An autosampler's steel cover has a service hatch in its right side. This part stays with the cover and holds the hatch's upper edge flush when it is screwed on.

Datum: x rearward from the instrument's front face, z up from the bench, depth inward from the cover's inner face, in mm.
- Cover: 1.5 thick, painted. The opening runs from x 240 to 456, with its top edge at z 305.
- Hatch: 1.5 thick, about 0.6 kg, its top edge at z 304.6. Its inner face must lie level with the cover's.
- Two countersunk M3 x 6 screws come through the hatch at x 283 and 413, z 299.5. Three more hold its lower edge elsewhere.
- Screw heads on a moving gantry pass at depth 8.7, around z 308.
- The hatch comes off for service, so the threads are used repeatedly.
- Indoor air, ethanol on the outside.
- Quantity: 200 a year.

If a flat strip lies against the cover's inner face and looks out below the opening's edge, the hatch rests on it and ends up flush without any adjustment. So the part is a laser-cut rectangle of 186 x 26 x 1.5 mm with no bends.

Of the 26 mm height, 14 mm lies behind the cover, for spot welds, and 12 mm reaches below the opening's edge, behind the hatch. The screw holes sit 6.5 mm above the lower edge. The strip ends 15 mm short of the opening at each side.

It is plain DC01. With no zinc in the joint it spot-welds cleanly to the cover, and both are powder-coated together afterwards.

The two 4.2 mm holes take M3 clinch nuts, which survive repeated use better than threads cut in 1.5 mm sheet. Strip and nut together stand 3 mm into the case and the screws' ends 4.5 mm, well short of the gantry's screw heads at 8.7 mm.

CAD program (build123d, mm):

```python
"""Hatch strip. x and z are the brief's; y is 0 on the case's centre plane, so the cover's inner face (depth 0) lies at y -153.5 and depth grows with y."""

from build123d import *

RIGHT = (0, -1, 0)
T = 1.5
HALF = 155
INNER = HALF - T
HATCH_FROM, HATCH_TO, HATCH_TOP = 240, 456, 305
CLINCH_HOLE = 4.2


def at(x, y, z, way):
    return Location(Plane((x, y, z), z_dir=way))


def right_side(points):
    return [at(x, -HALF, z, RIGHT) for x, z in points]


HATCH_TO_STRIP = right_side([((HATCH_FROM + HATCH_TO) / 2 + side * 65, HATCH_TOP - 5.5) for side in (-1, 1)])


def block(xs, ys, zs):
    return Pos(xs[0], ys[0], zs[0]) * Solid.make_box(xs[1] - xs[0], ys[1] - ys[0], zs[1] - zs[0])


def drills(places, d, depth=6):
    return [place * Pos(0, 0, -depth) * Solid.make_cylinder(d / 2, depth) for place in places]


with BuildPart() as strip:
    add(block((HATCH_FROM + 15, HATCH_TO - 15), (-INNER, T - INNER), (HATCH_TOP - 12, HATCH_TOP + 14)))
    add(drills(HATCH_TO_STRIP, CLINCH_HOLE), mode=Mode.SUBTRACT)

result = strip.part
```
